Fitters connect a compressed-air hose, a camera cable and a tool cable at a robot's elbow, and a support has to hold the three outlets there. It stands on a flat, vertical, rear-facing strip of the elbow casting, 25 mm wide and 55 mm high, with two M6 threads 12 mm from its inner edge, 17 and 49 mm above its lower edge; from that strip's inner lower corner the outlets should face outward in a plane 48 mm to the side, with their centres 24 to 54 mm behind the strip and 71 to 103 mm above the corner. Each outlet has an M16 thread with a locknut and a hexagon of up to 21 mm, needs 22 mm free behind it, and is pushed with 50 N when a plug goes in; weld spatter reaches the place, and 2,000 supports are made each year.

The outlets face sideways and the casting's strip faces back, so one right-angle bend does the job. I cut the plate by laser from 1.9 mm DC01 and bend it once, with an inside radius of one thickness. It is tumbled and powder-coated.

One leg is 48 mm wide and takes two M6 screws, 32 mm apart, in the casting. The other is 72 mm long and holds three 16.5 mm holes for the M16 threads. They are staggered, at least 32 mm apart, so that a spanner gets round each hexagon.

The plate is 116 mm high. A 50 N push on the farthest outlet, 52 mm from the bend, gives 50 × 52 / 70 = 37 MPa there, and about 90 MPa beside the screws if only the 50 mm on the casting's strip carries it. Both lie below the sheet's yield. The space behind the outlets stays open for their fittings and the harness.

The model, in CadQuery:

```python
"""Socket plate.

X points forward, Y outward to the side and Z up; the inner lower corner of the casting's strip lies at (82, 130, 205).
"""

import cadquery as cq

BRACKET_SHEET = 1.9
CLEARANCE = {3: 3.4, 4: 4.5, 5: 5.5, 6: 6.6, 8: 9, 10: 11, 12: 13.5, 16: 18}

SOCKET_PLATE_X = 82
SOCKET_PLATE_BOLTS = [(142, 222), (142, 254)]
BULKHEAD_HOLE = 16.5
OUTLET_SIDE = 178
AIR_OUTLET, CAMERA_OUTLET, TOOL_OUTLET = (58, 308), (28, 292), (58, 276)

t = BRACKET_SHEET

# Bent sheet, with an inner radius of one thickness.
plate = (
    cq.Workplane("XY", origin=(0, 0, 210))
    .polyline([
        (SOCKET_PLATE_X, 130),
        (SOCKET_PLATE_X, OUTLET_SIDE),
        (10, OUTLET_SIDE),
        (10, OUTLET_SIDE - t),
        (SOCKET_PLATE_X - t, OUTLET_SIDE - t),
        (SOCKET_PLATE_X - t, 130),
    ])
    .close()
    .extrude(326 - 210)
)
plate = plate.edges("|Z and >X and >Y").fillet(2 * t)
plate = plate.edges(
    cq.selectors.NearestToPointSelector((SOCKET_PLATE_X - t, OUTLET_SIDE - t, (210 + 326) / 2))
).fillet(t)

outlets = (
    cq.Workplane("XZ", origin=(0, OUTLET_SIDE + 1, 0))
    .pushPoints([AIR_OUTLET, CAMERA_OUTLET, TOOL_OUTLET])
    .circle(BULKHEAD_HOLE / 2)
    .extrude(t + 2)
)

# Laser-cut clearance holes.
clearance_holes = (
    cq.Workplane("YZ", origin=(SOCKET_PLATE_X + 1, 0, 0))
    .pushPoints(SOCKET_PLATE_BOLTS)
    .circle((CLEARANCE[6] + 0.4) / 2)
    .extrude(-(t + 2))
)

result = plate.cut(outlets).cut(clearance_holes)
```
